- Purpose: one of two parallel links that locate the front axle's carrier on a parcel robot. The dampers carry the weight; the links take push, pull and side load.
- Datum: the pivot axis, horizontal and across the robot.
- At the pivot: a welded steel eye, 24.9 mm outside and 26 mm wide, between two plates 30 mm apart.
- At the far end: the flat upright wall of the carrier, 192 mm from the pivot, welded. The wall reaches 23 mm above and 36 mm below pivot height.
- Behind the pivot, another link begins 65 mm away.
- Motion: 5 degrees up and down.
- Loads on each: 2.9 kN along it in a kerb strike; 430 N sideways at the pivot in a skid.
- Wet and gritty; 200 a year.

Side load is the hard case: 430 N at 192 mm puts 83 N m into the weld at the carrier. A flat bar set on edge would be weak that way, so I take rectangular tube, 20 x 40 x 2 mm in S235. Its modulus in the weak direction is about 1.3 cm³, giving roughly 62 MPa. The kerb load adds little.

The 20 mm width leaves 5 mm to each plate at the pivot. The 40 mm height fits on the carrier's wall and leaves 7.5 mm of tube above and below a 25 mm cross hole. The eye passes through both side walls there and is welded in, which closes the cut where the bending is smallest.

The tube is sawn square to 217 mm: 192 mm to the carrier, and 25 mm behind the pivot so that metal surrounds the eye. Both ends stay plain, and the arm is powder coated with its weldment.

CAD program (FreeCAD, mm):

```python
"""Cradle arm.

The origin is the middle of the tube's end behind the pivot. z runs along the arm to the carrier and y points up;
the pivot axis runs along x at z = 25.
"""

import FreeCAD as App
import Part
from FreeCAD import Vector

AXLE_Y = 265
TUBE_WALL = 2
TUBE_R = 3
BEAM = 40
ARM_W = 20
PIVOT_Y = 45
CHANNEL_W = 48
CHANNEL_T = 4
X = Vector(1, 0, 0)


def rounded_bar(w, h, length, radius):
    """A rectangular bar from z = 0 with rounded long edges."""
    bar = Part.makeBox(w, h, length, Vector(-w / 2, -h / 2, 0))
    return bar.makeFillet(radius, [e for e in bar.Edges if e.BoundBox.ZLength > length / 2])


def tube(w, h, length, wall=TUBE_WALL, radius=TUBE_R):
    """A rectangular tube from z = 0."""
    outside = rounded_bar(w, h, length, radius)
    inside = rounded_bar(w - 2 * wall, h - 2 * wall, length, radius - wall)
    return outside.cut(inside)


ARM_END = 25
CRADLE_ARM_LENGTH = AXLE_Y - CHANNEL_W / 2 - CHANNEL_T - PIVOT_Y + ARM_END
length = CRADLE_ARM_LENGTH

arm = tube(ARM_W, BEAM, length)
arm = arm.cut(Part.makeCylinder(25 / 2, ARM_W, Vector(-ARM_W / 2, 0, ARM_END), X))

result = arm
Part.show(result)
```
